- Carries the small devices behind a kiosk's bent front: lower slope 12° from upright, upper slope 42°.
- Datum: the bend line and the centre line; s runs up the slope; mm.
- Fixing points: M4 threads at x ±204, s 45 and 100, their seats 19 behind the front face.
- Card reader, 13.56 MHz: x −120, s 75; holes 70 × 40, coil 60 × 42, held 8 in front. Closed metal loops behind the coil spoil its range.
- Code scanner: body 38 × 28 passes through at x 120, s 75; holes 52 apart.
- Voice board: x 0, s 75; holes 52 × 32.
- Two speakers: bodies 84 × 26 pass through at x ±56, s −26; holes 96 apart.
- All device threads M3. Total load under 0.3 kg.
- 1,000 a year; dry, indoors.

One plate can hold everything if it follows the front, so I bend it 30° at the same line. The fold also solves the span: 408 mm between fixings is long for 1.5 mm sheet, and the fold runs unbroken from end to end as a stiffening rib. Galvanised DX51D, laser-cut and bent once, needs no tool.

The main plate is 424 wide, up to s 114. Below the bend the full width ends at s −16, and only an apron 232 wide goes on to s −42, for the speakers' screws. The speakers' cut-outs are open at the bottom and leave three fingers for those screws.

Behind the coil I cut a slot 58 wide and leave it open at the upper edge. A closed window would make a ring of steel round the coil, and that would short its field. The scanner's window, 39 by 29, can stay closed. The M3 holes are 4.2, for pressed-in nuts and standoffs, so every device is screwed on at the bench.

The model, in CadQuery:

```python
"""Reader bridge. The origin lies on the bend line of the kiosk's front face, at the centre line; x runs across, y up midway between the two slopes, z forward."""

import math
import cadquery as cq

LOW_LEAN, UP_LEAN = 12, 42
FASCIA_WALL = 6
DUST_GAP = 2
SCREEN_T = 11
STRIP_S = 75
READER_X = -120
SCAN_X = 120
SLOT_X = 56
FIX_X = 204
BRIDGE_S = (100, 45)
SHEET, SHEET_R = 1.5, 1.5  # the thin steel and its bends
MOUNT = FASCIA_WALL + DUST_GAP + SCREEN_T  # depth of the fixing points' seats behind the front face
RAIL_L = 424
BRIDGE_SPAN, APRON_HALF, APRON_S = (-16, 114), 116, -42
READER_SIZE = (80, 50)
READER_HOLES = (70, 40)
SCANNER_SIZE, SCANNER_HOLES = (38, 28, 26), 52
SPEAKER_SIZE = (84, 26, 20)
SPEAKER_S = -26
SPEAKER_HOLES = 96
VOICE_HOLES = (52, 32)
CLINCH = {3: (4.2, 6.3, 1.5), 4: (5.4, 7.9, 2), 5: (6.4, 8.7, 2), 6: (8.7, 11, 4)}  # shank, body, height
CLEAR = {2: 2.4, 3: 3.4, 4: 4.5, 5: 5.5, 6: 6.6, 8: 9, 10: 11}  # ISO 273 medium
SIDES = (-1, 1)


def tan(degrees):
    return math.tan(math.radians(degrees))


def corners(size):
    return sorted({(x * size[0] / 2, y * size[1] / 2) for x in SIDES for y in SIDES})


HALF_BEND = (UP_LEAN - LOW_LEAN) / 2


def kneed(flat, radius):
    """A flat solid, bent at the knee about an axis that lies radius behind the front face."""
    tangent = radius * tan(HALF_BEND)
    panels = flat.cut(cq.Workplane("XY").box(2 * RAIL_L, 2 * tangent, 4 * MOUNT))
    lower = panels.solids("<Y")
    upper = panels.solids(">Y")
    knee = (
        cq.Workplane("XZ", origin=(0, -tangent, 0))
        .moveTo(0, -MOUNT - SHEET / 2)
        .rect(RAIL_L, SHEET)
        .revolve(2 * HALF_BEND, (0, -radius, 0), (-1, -radius, 0))
    )
    return (
        knee.union(lower)
        .rotate((0, 0, 0), (1, 0, 0), HALF_BEND)
        .union(upper.rotate((0, 0, 0), (1, 0, 0), -HALF_BEND))
    )


READER_FIX = [(READER_X + x, STRIP_S + y) for x, y in corners(READER_HOLES)]
SCANNER_FIX = [(SCAN_X + side * SCANNER_HOLES / 2, STRIP_S) for side in SIDES]
SPEAKER_FIX = [(a * SLOT_X + b * SPEAKER_HOLES / 2, SPEAKER_S) for a in SIDES for b in SIDES]
VOICE_FIX = [(x, STRIP_S + y) for x, y in corners(VOICE_HOLES)]

low, high = BRIDGE_SPAN


def seat():
    return cq.Workplane("XY", origin=(0, 0, -MOUNT))


plate = seat().moveTo(0, (low + high) / 2).rect(RAIL_L, high - low).extrude(-SHEET)
apron = seat().moveTo(0, (low + APRON_S) / 2).rect(2 * APRON_HALF, low - APRON_S).extrude(-SHEET)
speakers = (
    seat()
    .pushPoints([(side * SLOT_X, SPEAKER_S - 5) for side in SIDES])
    .rect(SPEAKER_SIZE[0] + 1, SPEAKER_SIZE[1] + 11)
    .extrude(-SHEET)
)
# open to the edge, so that no ring of steel shorts the reader's coil
reader = (
    seat()
    .moveTo(READER_X, STRIP_S - READER_SIZE[1] / 2 - 2 + (high - low) / 2)
    .rect(READER_HOLES[0] - 12, high - low)
    .extrude(-SHEET)
)
scanner = (
    seat()
    .moveTo(SCAN_X, STRIP_S)
    .rect(SCANNER_SIZE[0] + 1, SCANNER_SIZE[1] + 1)
    .extrude(-SHEET)
    .edges("|Z")
    .fillet(1)
)
fixings = (
    seat()
    .pushPoints([(side * FIX_X, s) for side in SIDES for s in BRIDGE_S])
    .circle(CLEAR[4] / 2)
    .extrude(-SHEET)
)
clinches = (
    seat()
    .pushPoints(READER_FIX + SCANNER_FIX + SPEAKER_FIX + VOICE_FIX)
    .circle(CLINCH[3][0] / 2)
    .extrude(-SHEET)
)

flat = (
    plate.union(apron)
    .cut(speakers)
    .cut(reader)
    .edges("|Z")
    .fillet(2)
    .cut(scanner)
    .cut(fixings)
    .cut(clinches)
)
bridge = kneed(flat, MOUNT + SHEET + SHEET_R)

result = bridge
```
